Under the tank of a spraying drone hangs a short neck with a filter in it. The part wanted here closes that neck and passes the liquid on to the pump's hose.

All heights are in mm down from the neck's mouth unless noted. The neck has an M36 x 2 outside thread, 15 long including its chamfer. On the mouth lies a rubber gasket, 35.8 outside, 20 inside and 3 thick, to be squeezed by 0.5. The filter's rim is sunk flush in the mouth. On the other side goes a swivel elbow with a G1/4 outside thread, 8 long, and its own sealing ring.

The operator takes the part off daily to rinse the filter, with wet gloves and no tool. It meets every pesticide and fertiliser that the tank does. The pump only sucks, so pressure is that of the liquid above. 300 a year.

It has to seal at two threads and be easy to turn with a wet glove. HDPE stands the same liquids as a spray tank does, and does not seize on its thread. At 300 a year I turn it from 60 mm bar and save a mould.

The cap is 23 mm high. A 14 mm deep socket with the M36 x 2 thread takes the gasket, squeezed to 2.5 mm, and 11.5 mm of the neck: about five turns, so hand force is enough. The thread is 12.5 mm long and stops 1.5 mm short of the floor, at a relief 36 mm wide. That is not enough: the gasket is 3 mm thick and 35.8 mm across, and does not lie flat within the thread's crests, which leave 33.8 mm. The thread must be shortened to 11 mm, so that it stops 3 mm short of the floor; the five turns remain.

The floor is 9 mm thick, because the elbow's 8 mm of G1/4 thread has to find its whole length in plastic. The hole goes straight through on the axis, and the elbow's ring seals on the flat underside.

For grip the diameter is 60 mm, much more than the thread needs, with six flutes of 10 mm radius cut 6 mm deep. They leave 6 mm of wall outside the thread. Both rims are chamfered by 1 mm.

CAD program (OpenSCAD, mm):

```openscad
/* Outlet cap, drawn upside down: z = 0 is its open rim, 11.5 mm above the neck's mouth, and z runs down. */

$fn = 96;

// threads: diameter, pitch
G14 = [13.16, 1.337];
OUTLET_THREAD = [36, 2];

DRAIN_D = 60;
DRAIN_H = 23;
DRAIN_FLOOR = 9;
DRAIN_FLUTES = [6, 10, 6];  // flutes: number, radius, depth
CHAMFER = 1;

DRAIN_DEPTH = DRAIN_H - DRAIN_FLOOR;
eps = 0.01;

module blank() {
    hull() {
        cylinder(d = DRAIN_D - 2 * CHAMFER, h = DRAIN_H);
        translate([0, 0, CHAMFER])
            cylinder(d = DRAIN_D, h = DRAIN_H - 2 * CHAMFER);
    }
}

// finger grips
module flutes() {
    number = DRAIN_FLUTES[0];
    radius = DRAIN_FLUTES[1];
    depth = DRAIN_FLUTES[2];

    for (i = [0 : number - 1])
        rotate([0, 0, i * 360 / number])
            translate([DRAIN_D / 2 + radius - depth, 0, -eps])
                cylinder(r = radius, h = DRAIN_H + 2 * eps);
}

module cap() {
    difference() {
        blank();
        flutes();
        translate([0, 0, -eps])
            cylinder(d = OUTLET_THREAD[0], h = DRAIN_DEPTH + eps);
        translate([0, 0, DRAIN_DEPTH - eps])
            cylinder(d = G14[0], h = DRAIN_FLOOR + 2 * eps);
    }
}

cap();
```
